Spray liquid reaches two nozzles under a drone's rotor through this hanging support, at up to 5 bar and 4 litres a minute. Its top centre is the datum, with x pointing outward along the arm: two M4 screws come down through the pod's floor at y = ±5.5 mm, and an M8 hose fitting enters from the inboard side 24 mm below. A 16 mm nozzle tube crosses 61 mm below the top, turned 45 degrees from x toward -y, and is fed through an 8 mm hole at its middle; a bleed cock with a 10 mm long M10 thread must sit at the lowest point. Make 240 a year, to stand up to farm chemicals and daily rinsing.

Support and manifold are one turned piece, which saves a separate tee and its joints. An 8.5 mm bore runs up from the bottom, past the tube, to the hose port. At 4 litres a minute the liquid moves at only about 1.2 m/s. The bore stops 19 mm below the top, so the two blind M4 threads stay dry.

The stem is 20 mm thick, but swells to 36 mm where the tube crosses. That leaves metal round the 16.1 mm hole and gives the bonded tube a seat up to 36 mm long, broken only by the bore, which must both seal and hold it. Below, the 30 mm end takes the bleed cock's thread, 13 mm deep.

All round shapes come from the lathe. A jig then sets the cross hole's 45 degrees, the port and the top threads. Anodised 6061 is light and turns well, but copper-based sprays attack it where the coating is damaged, so rinsing matters.

The model, in build123d:

```python
"""Nozzle post B."""

from math import cos, radians, sin
from typing import NamedTuple
from build123d import *

X = Vector(1, 0, 0)
Z = Vector(0, 0, 1)
STANDING = (Align.CENTER, Align.CENTER, Align.MIN)
PITCH = {3: 0.5, 4: 0.7, 5: 0.8, 6: 1.0, 8: 1.25, 10: 1.5}


class Bore(NamedTuple):
    """A hole. kind: "drill", "ream", "flat" (flat floor), "sink" (countersunk), "tap" (through) or "blind" (tapped)."""
    at: tuple
    along: Vector
    d: float
    depth: float
    kind: str = "drill"


def grid(xs, ys):
    return [(x, y) for x in xs for y in ys]


def both(size):
    return (size, -size)


POST_D = 20
POST_BULGE = 36
POST_END = -80
POST_PORT_Z = -24
POST_SCREWS_Y = both(5.5)
BAR_Z = -61
BAR_D = 16
BAR_SKEW = 45


def drill(bores):
    for b in bores:
        with Locations(Plane(b.at, z_dir=b.along)):
            Cylinder(b.d / 2, b.depth, align=STANDING, mode=Mode.SUBTRACT)
            if b.kind == "blind":
                Cylinder((b.d - PITCH[b.d]) / 2, b.depth + 3 * PITCH[b.d], align=STANDING, mode=Mode.SUBTRACT)
            if b.kind == "sink":
                Cone(sink_d(b) / 2, 0, sink_d(b) / 2, align=STANDING, mode=Mode.SUBTRACT)


def sink_d(bore):
    return round(2.24 * int(bore.d), 2)  # ISO 10642


def outline(points, mode=Mode.ADD):
    area = sum(a[0] * b[1] - b[0] * a[1] for a, b in zip(points, [*points[1:], points[0]]))
    Polygon(*(points if area > 0 else points[::-1]), align=None, mode=mode)


def spin(profile, mode=Mode.ADD):
    """Revolves (radius, z) points about z."""
    with BuildSketch(Plane.XZ) as section:
        outline(profile)
    revolve(section.sketch, Axis.Z, mode=mode)


def through(points, d, z, depth, kind="drill"):
    """Holes that go down from height z, or up if depth is negative."""
    return [Bore((x, y, z), -Z if depth > 0 else Z, d, abs(depth), kind) for x, y in points]


POST = [(0, POST_END), (POST_BULGE / 2 - 3, POST_END), (POST_BULGE / 2 - 3, BAR_Z - 13), (POST_BULGE / 2, BAR_Z - 9), (POST_BULGE / 2, BAR_Z + 9), (POST_D / 2, BAR_Z + 18), (POST_D / 2, 0), (0, 0)]
VALVE_THREAD, POST_WAY = through([(0, 0)], 10, POST_END, -13, "tap"), through([(0, 0)], 8.5, POST_END, POST_END - POST_PORT_Z - 5)


def bar_way(hand):
    return Vector(cos(radians(BAR_SKEW)), hand * sin(radians(BAR_SKEW)), 0)


def post_bores(hand):
    return [Bore(tuple(Z * BAR_Z - bar_way(hand) * (POST_BULGE / 2)), bar_way(hand), BAR_D + 0.1, POST_BULGE), Bore((-POST_D / 2, 0, POST_PORT_Z), X, 8, 7.5, "tap"),
            *through(grid((0,), POST_SCREWS_Y), 4, 0, 9, "blind")]


profile = POST
bores = VALVE_THREAD + POST_WAY + post_bores(-1)

with BuildPart() as p:
    spin(profile)
    drill(bores)

result = p.part
```
